The 38 mm hose of a suction pool cleaner ends in a plain cuff, 38.1 mm outside, which this part must grip by a push fit and let turn with as little torque as possible at 0.3 bar suction. Measured up from the face of a low-friction thrust washer (33 mm bore, 43 mm outside), it runs in a bearing cup whose bore narrows from 44.4 mm at the top to 44 mm at the washer, and whose flange ends at 17.3 mm, and is trapped by a cap with a 47.6 mm hole between 20.4 and 22.6 mm up. It carries 40 N when the cleaner is lifted by the hose, stays in chlorinated water and sun, and is made 40,000 times a year.

Turning torque comes mostly from suction pulling the part onto its washer, so I seat only a narrow nose, 33 to 36.4 mm across. At 0.3 bar that is 28 N at about 17 mm radius; with a friction of 0.1 it takes 0.05 N m. Seating on the whole washer would take about a third more.

Above the nose is a 44 mm journal, which narrows to 43.6 mm at its foot as the cup does, with 0.2 mm of play all round in the cup. A 50.4 mm flange sits between 17.8 and 20 mm up. It clears the cup by 0.5 mm and the cap by 0.4 mm, so it touches the cap only when the hose is pulled.

The hose socket tapers from 38.6 mm at the mouth to 37.4 mm, 36 mm in. A 38.1 mm cuff starts to grip about 15 mm in and tightens from there. At 47 mm outside, the wall round the cuff is about 4 mm. Moulded PP suits the water, but plain PP turns brittle in the sun, so the grade must be UV-stabilised. One core forms the whole socket.

The part in build123d (millimetres):

```python
"""Hose swivel. Suction seats only its narrow nose on the washer, so that the hose turns it lightly; its flange keeps it under the cap.
The washer's face, from which heights are given, lies at z = 111.4; z runs up toward the hose."""

from build123d import *

HEAD_WALL = 2.5
OUTLET_D = 52.4
BEARING_FLOOR = 109
BEARING_WALL = 1.4
BEARING_PLAY = 0.2
THROAT_D = 33
THRUST_D = 36.4
WASHER_T = 1
SWIVEL_FOOT = BEARING_FLOOR + BEARING_WALL + WASHER_T
SWIVEL_FLANGE_Z = (129.2, 131.4)
SWIVEL_D, SWIVEL_TOP, SWIVEL_FLANGE_D = 47, 165, 50.4
HOSE_SOCKET, HOSE_TAPER = (37.4, 38.6), 36  # grips the male cuff of a 38 mm (1 1/2 inch) pool hose from 15 mm in


def outline(points, plane=Plane.XY):
    """A polygon; a third number rounds that corner."""
    with BuildSketch(plane) as shape:
        Polygon(*[p[:2] for p in points], align=None)
        for x, y, radius in [p for p in points if len(p) > 2]:
            fillet(shape.vertices().sort_by_distance((x, y, 0))[0], radius)
    return shape.sketch


def turned(points, axis=Axis.Z, plane=Plane.XZ):
    """A solid of revolution from its half section."""
    with BuildPart() as solid:
        revolve(outline(points, plane), axis)
    return solid.part


journal = OUTLET_D / 2 - HEAD_WALL - 0.1 - BEARING_WALL - BEARING_PLAY
(low, high), flange, r = SWIVEL_FLANGE_Z, SWIVEL_FLANGE_D / 2, SWIVEL_D / 2
tight, mouth = HOSE_SOCKET[0] / 2, HOSE_SOCKET[1] / 2
with BuildPart() as swivel:
    add(turned([(THROAT_D / 2, SWIVEL_FOOT), (THRUST_D / 2, SWIVEL_FOOT), (THRUST_D / 2 + 0.5, SWIVEL_FOOT + 0.6), (journal - 0.8, SWIVEL_FOOT + 0.8),
                (journal - 0.18, SWIVEL_FOOT + 1.6), (journal, low), (flange, low), (flange, high), (r, high), (r - 0.35, SWIVEL_TOP, 1),
                (mouth + 0.8, SWIVEL_TOP), (mouth, SWIVEL_TOP - 1), (tight, SWIVEL_TOP - HOSE_TAPER), (tight - 0.2, SWIVEL_FOOT + 4),
                (THROAT_D / 2, SWIVEL_FOOT + 2.5)]))

result = swivel.part
```
